This is the cylindrical middle of a helium vessel packed with filter layers. The datum is the rim of the lower end cap, with heights upward.

- End caps: bores of 152.8 mm, +0.4/0. Their rims lie at 0 and 228 mm, and each cap is to overlap this part by 18 mm. The joints are permanent; gas can enter the overlap from inside.
- Lower plate: 148.6 mm across and 1.5 mm thick, inserted from below and welded in with its top face at -13 mm.
- Follower plate: 145.6 mm across. It must slide freely near 190 mm as the packing settles by 10 mm.
- Pressure: 27.5 bar gauge, no yielding at 1.1 times.
- Dry helium with traces of oil inside, room air outside.

Yearly need: 3,000.

The caps' bores suit a stock 6 inch tube, 152.4 mm outside with a 3 mm wall, so the part is sawn from S235 tube and only its ends are machined. Two overlaps of 18 mm on a 228 mm gap make it 264 mm long.

Hoop stress at design pressure is 2.75 × 149.4 / (2 × 3) = 68 MPa, and 75 MPa where tube tolerances thin the wall to 2.75 mm. S235 yields at 235 MPa.

The 146.4 mm bore leaves the follower 0.8 mm of play, and 0.55 mm in the smallest tube. At the lower end a step of 149 mm, 5 mm deep, sets the plate's height and leaves 3.5 mm below it for welding. The wall there is only 1.7 mm. That is acceptable because the step lies inside the overlap, with gas pressure on both sides.

Both ends are faced square and chamfered by 0.5 mm to enter the caps.

CAD program (CadQuery, mm):

```python
"""Shell. Its lower end is at z = 0, so the datum, the lower end cap's rim, is at z = 18."""

import cadquery as cq

INCH = 25.4
SHELL_D = 6 * INCH
WALL = 3
SHELL_BORE = SHELL_D - 2 * WALL
CAP_H = 75
BOTTOM_Z, TOP_Z = 2, 380
LOW_SEAM_Z, HIGH_SEAM_Z = BOTTOM_Z + CAP_H, TOP_Z - CAP_H
LAP, LAP_CHAMFER = 18, 0.5  # set by the stops of the welding fixture
SHELL_Z = LOW_SEAM_Z - LAP
SHELL_L = HIGH_SEAM_Z + LAP - SHELL_Z
STEP_D, STEP_DEPTH = 149, 5  # the lower plate's seat in the shell's end, inside the lap

step = cq.Workplane("XY").circle(STEP_D / 2).extrude(STEP_DEPTH)

shell = (
    cq.Workplane("XY")
    .circle(SHELL_D / 2)
    .circle(SHELL_BORE / 2)
    .extrude(SHELL_L)
    .cut(step)
    .faces("<Z or >Z")
    .edges()
    .chamfer(LAP_CHAMFER)
)

result = shell
```
